- Closes a spray pump's chamber and parts the liquid from the motor, which drives the impeller by magnets. Datum: the chamber's face on the pump's axis, Z toward the motor.
- The chamber's bore is 44 mm. A 1.5 mm O-ring lies in a step round its mouth, out to 49 mm.
- The chamber's flange is 58 mm square. Pegs of 6.4 mm, 1.7 mm high, stand at X ±22, Y ±22, each with a screw hole.
- Magnets are 32 mm across. The impeller's is a ring with a 14 mm hole, in a rim 37 mm wide, and ends at Z = -0.8; the motor's begins at Z = 3.5. Inside that hole and outside that rim, the impeller reaches only to Z = -4.8.
- This part holds the impeller's ceramic spindle, 4 mm thick, from Z = 0.5 to -19.5. The spindle's 8 mm collar begins at Z = -4.
- A motor cover leaves a 48 mm circle free behind it.
- 1.6 bar of pesticide.
- 80,000 a year.

The wall must be thin between the magnets, stiff under pressure and closed everywhere. PPS with 40 per cent glass resists the chemicals, and as an insulator it carries no eddy currents.

I make it 2 mm thick, which leaves 1.5 mm to the motor's magnet. Treated as a disc of 17.3 mm radius, free to tilt at its edge, it bulges about 0.08 mm at 0.16 MPa and E = 14 GPa. A ring behind it doubles the thickness, but only from radius 17.3 outward, where it passes round the magnet.

The spindle is moulded in, so no hole needs sealing. A boss 8.5 mm wide and 4 mm high grips its groove and backs its collar. A 3 mm lip centres the wall in the chamber's bore, and the flat face beside it closes on the O-ring. Four 6.7 mm holes drop over the pegs.

The model, in CadQuery:

```python
"""Pump wall. Shuts the wet side off from the motor; drawn from the pump's face. A ring round the magnet stiffens it; it bulges about 0.08 at 1.6 bar."""

from math import radians, tan
import cadquery as cq

DRAFT = 1.0
SIDES = (1, -1)
PUMP_ROOM = 44
PUMP_FLANGE = 58
PUMP_BOLT = 22


def spun(profile):
    """A profile of (radius, z) corners, revolved about Z."""
    return cq.Workplane("XZ").polyline(profile).close().revolve(360, (0, 0), (0, 1))


PUMP_WALL_T = 2
PUMP_PEG = (6.4, 1.7)
PUMP_BOLTS = [(a * PUMP_BOLT, b * PUMP_BOLT) for a in SIDES for b in SIDES]
SPINDLE_D, SPINDLE_FOOT, SPINDLE_BOSS = 4, 0.5, 4


def make_spindle_foot():
    """The end of the spindle that sits in the wall. The wall is moulded into its groove."""
    radius = SPINDLE_D / 2
    return spun([
        (0, -SPINDLE_BOSS),
        (radius, -SPINDLE_BOSS),
        (radius, SPINDLE_FOOT - 3.5),
        (radius - 0.4, SPINDLE_FOOT - 3.5),
        (radius - 0.4, SPINDLE_FOOT - 2),
        (radius, SPINDLE_FOOT - 2),
        (radius, SPINDLE_FOOT),
        (0, SPINDLE_FOOT),
    ])


r = PUMP_ROOM / 2
flange = cq.Sketch().rect(PUMP_FLANGE, PUMP_FLANGE).vertices().fillet(6)
boss_r = 8.5 / 2

wall = (
    cq.Workplane("XY")
    .placeSketch(flange)
    .extrude(PUMP_WALL_T, taper=DRAFT)
    .union(spun([(r - 2, 0), (r - 1.9, -3), (r - 0.6, -3), (r - 0.15, -2.4), (r - 0.1, 0)]))
    .union(spun([(17.3, PUMP_WALL_T), (17.8, 2 * PUMP_WALL_T), (23.4, 2 * PUMP_WALL_T), (23.6, PUMP_WALL_T)]))
    .union(spun([(0, 0), (boss_r, 0), (boss_r - SPINDLE_BOSS * tan(radians(2)), -SPINDLE_BOSS), (0, -SPINDLE_BOSS)]))
    .cut(make_spindle_foot())
    .cut(cq.Workplane("XY").pushPoints(PUMP_BOLTS).circle((PUMP_PEG[0] + 0.3) / 2).extrude(PUMP_WALL_T))
)

result = wall
```
